- Swings a 10 x 38 mm fuse (caps 10.3 mm thick, 9.5 mm long) in and out of two spring clips in a holder, 550 V DC, by one finger and without tools.
- Datum: the pivot, two 5.4 mm bosses; x up, y out of the panel. Shut, the fuse's centre is at (14.8, -15.9), its upper end tilted 20 degrees outward.
- The clips are 6 mm wide, 15.6 mm above and 15 mm below that centre along the fuse. Their jaws stand at least 8.6 mm apart when empty.
- The case is 14.6 mm wide inside and 17.6 outside. Its front rim is at y = 1. A fixed guide of radius 37.7 mm about the pivot ends at y = -1.5.
- Open at 97 degrees, it must stay there by itself, let the fuse slide out, and keep fingers off the upper clip. Its heel then meets two stops in the case, 4.3 to 9.8 mm above the pivot.
- It carries a lamp board, 27 mm long and 0.8 mm thick, and a red window in its front.
- 120,000 a year.

The carrier must bring both caps into their clips, pull them out again and still pass between the jaws. Its cradle is therefore 7.2 mm wide, against 8.6 mm between the empty jaws. Only in the middle, between the clips, is there room for a wider collar, which draws the fuse out. A post pushes the upper cap in. The lower one goes in endways, driven by the fixed guide at the fuse's upper end.

The fuse's pocket is 10.6 mm across, with a small nib on a springy end to keep the fuse from falling out. A closed bore would need a long slide. Instead its lips alternate from side to side, so the two mould halves pass each other and form it. One slide makes the window's seat.

A curved shutter swings over the upper clip as the carrier opens. Its rim is a 2 mm spring whose tooth drops 0.6 mm over the end of the guide and holds the carrier open. When shut, a sill lies on the case's rim and closes the chamber. The front is 17.2 mm wide, so neighbours don't rub. PA6 V0 gives the pawl its spring.

CAD program (CadQuery, mm):

```python
"""Fuse carrier, shut; x up, y out of the panel. The origin is not the pivot, which lies at (-17, 57)."""

import math

import cadquery as cq

HALF, SKIN, TAPER = 8.8, 1.5, 0.6  # a half case, its wall and its draft
ROOM = HALF - SKIN
NOSE = 22.5
NOSE_TOP = 58
PIVOT, PIVOT_D, HUB_R = (-17, 57), 5.4, 3.8
CARRIER_FACE = 68
CARRIER_OPEN = 97  # open, the fuse and its whole way out lie over 8 from both clips
OPENED = cq.Plane(cq.Location(cq.Vector(*PIVOT), cq.Vector(0, 0, 1), -CARRIER_OPEN))  # this frame of the carrier lies square when it is open
HEEL = 2.1  # the carrier's lower wall, from the pivot
WINDOW_AT, WINDOW = 5, (1.2, 3.1)
PIPE_T, PIPE_W, PIPE_END = 1.6, 3, 55  # the window's stem leads the lamp's light
FUSE_D, FUSE_L, FUSE_CAP, FUSE_TILT = 10.3, 38, 9.5, 20  # IEC 60269-6 link, 10 x 38
FUSE = cq.Plane(cq.Location(cq.Vector(*PIVOT), cq.Vector(0, 0, 1), FUSE_TILT) * cq.Location(cq.Vector(8.5, -20)))
GUIDE_R, GUIDE_TOP = 37.7, 55.5  # just outside the sweep of the longest fuse
PAWL_ROOT, PAWL_T, PAWL_BITE = 21, 2, 0.6  # the pawl's tooth drops over the guide's top and holds the carrier open
SHUTTER_R = 34.2
CRADLE_W, CRADLE_R, COLLAR_L = 7.2, 6.9, 7.4  # the cradle swings between the jaws, its collar inside them
POCKET_LIPS = {1: [(-FUSE_L / 2, -COLLAR_L / 2), (3, 11)], -1: [(-COLLAR_L / 2, 3)]}
LAMP_AT = 8
LAMP_T = 0.8
STRUT = 9
LED_AT = 11
LEAF_T = 0.15
LEAF = [(5.2, LAMP_AT - LEAF_T / 2), (7.8, LAMP_AT - LEAF_T / 2), (12.5, 4.8), (14.7, 5.6)]  # drawn 0.3 into the cap


def turned(x, y, angle):
    """A point turned about the origin."""
    a = math.radians(angle)
    return x * math.cos(a) - y * math.sin(a), x * math.sin(a) + y * math.cos(a)


def outline(*points):
    """A closed outline, drawn counterclockwise."""
    return cq.Wire.makePolygon(points, close=True)


def span(x0, x1, y0, y1):
    """A rectangle between its edges."""
    return outline((x0, y0), (x1, y0), (x1, y1), (x0, y1))


def drafted(profile, height):
    """A profile extruded to both sides of the middle plane, with draft and sharp corners below."""
    end = profile.offset2D(-height * math.tan(math.radians(TAPER)), "intersection")[0]
    lower = cq.Solid.makeLoft([profile, end.moved(cq.Location(cq.Vector(0, 0, -height)))])
    return cq.Workplane(obj=profile).toPending().extrude(height, taper=TAPER).union(lower)


def pawl_outline():
    """A shutter's springy rim, with a tooth at its free end, as it lies when the carrier is open."""
    outer, tip, seat = GUIDE_R - 0.2, GUIDE_R + PAWL_BITE, GUIDE_TOP - PIVOT[1]
    inner, ramp_end = outer - PAWL_T, turned(outer, 0, 3)
    root = [turned(x, y, PAWL_ROOT) for x, y in ((outer, SKIN), (26.2, SKIN), (26.2, 0), (inner, 0))]
    return (
        cq.Workplane(OPENED)
        .moveTo(inner, seat)
        .lineTo(outer + 0.1, seat)
        .lineTo(tip, seat + 0.7)
        .lineTo(tip, seat + 1.1)
        .lineTo(*ramp_end)
        .radiusArc(root[0], -outer)
        .lineTo(*root[1])
        .lineTo(*root[2])
        .lineTo(*root[3])
        .radiusArc((inner, seat), inner)
        .close()
    )


def fuse_pocket(side):
    """The lengths of the fuse's pocket that have their lips on this side and are open to the other."""
    bore = FUSE_D / 2 + 0.15
    section = (
        cq.Sketch()
        .circle(bore)
        .push([(0, -4 * side)])
        .trapezoid(2 * bore + 0.2, 8, 89.2, angle=90 - 90 * side)
    )
    pocket = cq.Workplane("XY")
    for start, end in POCKET_LIPS[side]:
        pocket = pocket.union(cq.Workplane("YZ", origin=(start, 0, 0)).placeSketch(section).extrude(end - start))
    nib = (  # a nib on the cradle's springy end keeps the fuse from falling out
        cq.Workplane("XY", origin=(FUSE_L / 2 - FUSE_CAP, -bore, 0))
        .polyline([(-3.9, -0.5), (0.4, -0.5), (-1.7, 0.5), (-2.7, 0.5)])
        .close()
        .extrude(bore, both=True)
    )
    return pocket.cut(nib).val().moved(FUSE.location)


knee, waist = (2, CARRIER_FACE), (-8.5, 64.2)
heel, leaf_end, front = PIVOT[0] - HEEL, LEAF[-1][0] + 0.6, FUSE_D / 2 + 0.15

# web, with a post that pushes the upper cap into its clip
carrier = (
    cq.Workplane("XY")
    .polyline(
        [FUSE.toWorldCoords(p) for p in ((-17, 6), (10, 6), (10, front), (18, front))]
        + [(NOSE - 5, NOSE_TOP + 1), (NOSE - 5, CARRIER_FACE - 1), (knee[0], CARRIER_FACE - 1), (PIVOT[0], 60), (heel - 0.5, PIVOT[1])]
    )
    .close()
    .extrude(1, both=True)
)

# fin of the shutter
fin = (
    cq.Workplane(OPENED)
    .polyline([(28, 0), (SHUTTER_R, 0)] + [turned(x, 0.5, PAWL_ROOT) for x in (SHUTTER_R, 26.2)])
    .close()
    .extrude(1, both=True)
)
carrier = carrier.union(fin)

# cradle, narrower than the caps, with a seat for the lamp board and its leaves' roots
cradle = outline(
    (-FUSE_L / 2 - SKIN, -CRADLE_R), (10, -CRADLE_R), (10, CRADLE_R), (COLLAR_L, CRADLE_R),
    (COLLAR_L, LAMP_AT), (-COLLAR_L, LAMP_AT), (-COLLAR_L, CRADLE_R), (-FUSE_L / 2 - SKIN, CRADLE_R),
)
carrier = carrier.union(drafted(cradle.moved(FUSE.location), CRADLE_W / 2))

# the shutter covers the upper clip while the carrier is open
shutter = (
    pawl_outline()
    .moveTo((28 + SHUTTER_R) / 2, SKIN / 2 - 0.3)
    .rect(SHUTTER_R - 28, SKIN)
    .extrude(CRADLE_W / 2, taper=TAPER)
    .mirror("XY", union=True)
)
carrier = carrier.union(shutter)

# collar, which draws the fuse out of the clips
collar = cq.Workplane("YZ", origin=(-COLLAR_L, 0, 0)).circle(CRADLE_R - 0.1).extrude(COLLAR_L)
carrier = carrier.union(collar.val().moved(FUSE.location))
carrier = carrier.cut(fuse_pocket(1)).cut(fuse_pocket(-1))

# room for the lamp board, its leaves and its LED
board_top = LAMP_AT + LAMP_T + 0.1
for side in (-1, 1):
    room = (
        cq.Workplane(FUSE)
        .polyline([
            (side * STRUT / 2, LAMP_AT - LEAF_T), (side * COLLAR_L, LAMP_AT - LEAF_T), (side * COLLAR_L, 0),
            (side * leaf_end, 0), (side * leaf_end, board_top), (side * STRUT / 2, board_top),
        ])
        .close()
        .extrude(ROOM, both=True)
    )
    carrier = carrier.cut(room)
carrier = carrier.cut(cq.Workplane(FUSE).moveTo(LED_AT, LAMP_AT + 1.7).rect(4, 3.4).extrude(ROOM, both=True))

# face, a little narrower than the holder
face = outline(
    (NOSE + 1, CARRIER_FACE), knee, waist, (waist[0] + 0.7, waist[1] - 1.9),
    (knee[0] + 0.4, CARRIER_FACE - 2), (NOSE + 1, CARRIER_FACE - 2),
)
carrier = carrier.union(drafted(face, HALF - 0.2))

# wall under the finger lip
carrier = carrier.union(drafted(span(NOSE - 6, NOSE - 4.4, NOSE_TOP + 1, CARRIER_FACE - 1), HALF - 0.2))

# the sill lies on the shell's rim and shuts the contact chamber
carrier = carrier.union(drafted(span(-6.5, NOSE - 1.2, NOSE_TOP, NOSE_TOP + SKIN), HALF - 0.2))

# hub
hub = cq.Wire.makeCircle(HUB_R, cq.Vector(*PIVOT), cq.Vector(0, 0, 1))
carrier = carrier.union(drafted(hub, ROOM - 0.2))

# neck and heel between the shells' cheeks, and a skirt behind the finger notch
neck = outline(
    waist, (-18.2, 60.5), (-17, NOSE_TOP), (-6, NOSE_TOP), (-6, NOSE_TOP + SKIN), (-11.5, NOSE_TOP + SKIN), (-11.5, 61),
    (waist[0] + 1.6, waist[1] - 1.5), (waist[0] + 1, waist[1]),
)
for profile in (
    neck,
    span(heel - SKIN, heel, 41.8, PIVOT[1]),
    span(NOSE - 3.6, NOSE - 2.1, NOSE_TOP - 2.3, NOSE_TOP + 1),
):
    carrier = carrier.union(drafted(profile, ROOM - 0.2))

# seat of the window and its stem
seat = cq.Workplane("XZ", origin=(WINDOW_AT, NOSE_TOP + SKIN, 0))
carrier = carrier.cut(seat.ellipse(*WINDOW).extrude(NOSE_TOP + SKIN - CARRIER_FACE))
seat = cq.Workplane("XZ", origin=(WINDOW_AT, NOSE_TOP + SKIN, 0))
carrier = carrier.cut(seat.rect(PIPE_T, PIPE_W).extrude(NOSE_TOP + SKIN - PIPE_END))

carrier = carrier.cut(cq.Workplane("XY").moveTo(*PIVOT).circle(PIVOT_D / 2 + 0.1).extrude(HALF, both=True))

result = carrier
```
